A drone measures its airspeed through a tube that sticks out of its nose. This part holds the tube. Distances run aft from the nose tip, along the tube's axis.

- Tube: 6 mm outside, from −158 to 72 mm. Its hoses join at the rear end; keep the last 15 mm clear.
- Nose skin: 1 mm plastic, flat over 15 mm at the tip, with an 8.2 mm hole.
- Plywood frame: 3 mm thick, front face at 44 mm, also with an 8.2 mm hole.
- Someone will knock the tube: allow 20 N sideways at its tip.
- Rain, and −20 to +45 °C.
- 80 a year.

The knock makes 20 × 158 = 3,160 N mm at the nose, too much for a 1 mm skin alone. So the bush runs through both holes, and skin and frame share the moment about 45 mm apart, with some 90 N on the skin and 70 N on the frame.

The body is 8 mm outside and bored 6.1 mm for the tube, which leaves a wall of 0.95 mm. Even if the tube added nothing, bending would be 3,160 / 33 = 95 MPa, well within 6061-T6. The body is 52 mm long, so it ends 5 mm behind the frame and leaves 20 mm of tube for the hoses.

An 11 mm collar, 10 mm long, stops against the flat of the nose and sets the depth while the adhesive cures. Its front edge has a 1.5 mm chamfer.

It is turned from bar, with a centre supporting the slender body, and anodised against the weather.

CAD program (OpenSCAD, mm):

```openscad
// Pitot bush.

$fn = 96;

pitot_d = 6;
bush_d = 8;
bush_length = 52;
bush_collar = [11, 10];  // diameter, length

bore = pitot_d / 2 + 0.05;
collar = bush_collar[0] / 2;

// Half section, as [radius, z].
rotate_extrude()
    polygon([
        [bore, -bush_collar[1]],
        [collar - 1.5, -bush_collar[1]],
        [collar, 1.5 - bush_collar[1]],
        [collar, 0],
        [bush_d / 2, 0],
        [bush_d / 2, bush_length - 0.4],
        [bush_d / 2 - 0.4, bush_length],
        [bore, bush_length]
    ]);
```
